In a pipette's side window a pointer shows the tip spacing and carries the adjusting rod's pull into one of two stops. Depths are from the outer face of the rail it rides on, lengths from the pointer's centre.

- Rail: 1.2 mm thick, with a 4.8 mm slot open at the heel end. Above it lie a channel 10.2 mm wide and 1.3 mm high, then a 7.4 mm window slot up to the frame's face at 5.05 mm.
- Scale: along one edge of the window slot.
- Drive: a blade 3.2 mm long and 2 mm thick, centred in the slot 12.2 mm toward the heel. Its full section ends 1.5 mm below the datum, its tip 0.8 mm below.
- Stops: their faces meet the pointer 1.8 mm from its centre, from 2 mm above the datum.
- Load: 30 N either way, tilting under 1°.
- Travel: 49.5 mm, dry.
- Free depth under the rail's slot: 2.3 mm, down to the arm that carries the blade and travels with it.
- Quantity: 2,000 a year.

The blade pushes below the rail and the stops push back above it, so the 30 N tries to tip the pointer over. A foot 3.6 mm long with 0.3 mm of play in its channel could tilt by almost 5°. I therefore let the part grip the rail from both sides. The foot runs on top and 8 mm wide skids run underneath, with 0.15 mm of play between them. The skids reach 15.4 mm toward the heel and 9 mm toward the toe, which limits the tilt to 0.8° at most. Level, the part reaches 2.1 mm below the rail. At full tilt it dips another 0.2 mm over the blade's arm and may just touch it, which does no harm, as the two travel together.

The heelward skid also holds the blade, in a pocket 3.4 by 2.6 mm. This leaves 0.1 mm at each end of the blade, so the pointer follows it closely.

The pointer is 7.2 mm wide, flush with the frame, and tapers toward the scale. Its flat ends meet the stops.

It is one acetal moulding, because acetal slides dry. The rail's open end lets it be threaded on whole.

The model, in FreeCAD:

```python
"""Indicator. Its foot runs on the rail, and a long skid at each end under it, so that it cannot rock.

z runs outward, and its 0 lies 3.95 mm outside the rail's outer face.
x runs toward the scale and y toward the toe, both from the pointer's centre.
"""

import math
import FreeCAD as App
import Part
from FreeCAD import Vector

FINE_DRAFT = 0.6
CHANNELS = 12
PITCH = 4.5
FIRST_Y = 110
ROW = [FIRST_Y - k * PITCH for k in range(CHANNELS)]
LUG_W = 1.6
FRAME_H = 1.1
SLOT_HALF = 3.7
WELL_HALF = 5.1
WELL_DEEP = 3.95
RAIL_T = 1.2
RAIL_SLOT = 4.8
SHOE_T = 1
SKID_HALF = 4
SKID_Y = 9
MARK_Y = 72.7
INDICATOR_L = 3.6


def prism(points, z0, z1, draft):
    """A polygon drawn at z0 and extruded to z1; it narrows on the way by the draft."""
    inset = (z1 - z0) * math.tan(math.radians(draft))
    low = [Vector(x, y, z0) for x, y in points]
    high = []
    for i, p in enumerate(low):
        # the points run counterclockwise, so the inside is on the left of each side
        u = (p - low[i - 1]).normalize()
        v = (low(i + 1) if callable(low) else low[(i + 1) % len(low)]) - p
        v.normalize()
        m = Vector(-u.y - v.y, u.x + v.x, 0) * (inset / (1 + u.dot(v)))
        high.append(p + m + Vector(0, 0, z1 - z0))
    faces = [Part.Face(Part.makePolygon(low[::-1] + [low[-1]])), Part.Face(Part.makePolygon(high + [high[0]]))]
    for i in range(len(low)):
        faces.append(Part.Face(Part.makePolygon([low[i - 1], low[i], high[i], high[i - 1], low[i - 1]])))
    return Part.makeSolid(Part.makeShell(faces))


def bar(x0, x1, y0, y1, z0, z1):
    return Part.makeBox(x1 - x0, y1 - y0, z1 - z0, Vector(x0, y0, z0))


wide, long, blade_y = SLOT_HALF - 0.1, INDICATOR_L / 2, ROW[-1] - MARK_Y
nose, arm, under = blade_y - 3.2, RAIL_SLOT / 2 - 0.1, -WELL_DEEP - RAIL_T - 0.1

blade = prism([(-wide, -long), (1, -long), (wide, -0.3), (wide, 0.3), (1, long), (-wide, long)], SHOE_T - WELL_DEEP, FRAME_H, FINE_DRAFT)
shoe = bar(0.15 - WELL_HALF, WELL_HALF - 0.15, -long, long, 0.05 - WELL_DEEP, SHOE_T + 0.05 - WELL_DEEP)
neck = bar(-arm, arm, -long, long, under, 0.1 - WELL_DEEP)
side = [(nose, under - 2), (long, under - 2), (SKID_Y, under - 1.1), (SKID_Y, under), (SKID_Y - 1.5, under + 0.5), (nose + 1.5, under + 0.5), (nose, under)]
keel = Part.Face(Part.makePolygon([Vector(-arm, y, z) for y, z in side + side[:1]])).extrude(Vector(2 * arm, 0, 0))
skids = [bar(-SKID_HALF, SKID_HALF, y0, y1, under - 1.1, under) for y0, y1 in ((nose, -long - 1), (long + 1, SKID_Y))]

indicator = blade.multiFuse([shoe, neck, keel] + skids).removeSplitter()
indicator = indicator.cut(bar(-1.3, 1.3, blade_y - LUG_W - 0.1, blade_y + LUG_W + 0.1, -10, -WELL_DEEP))

result = indicator.removeSplitter()
Part.show(result)
```
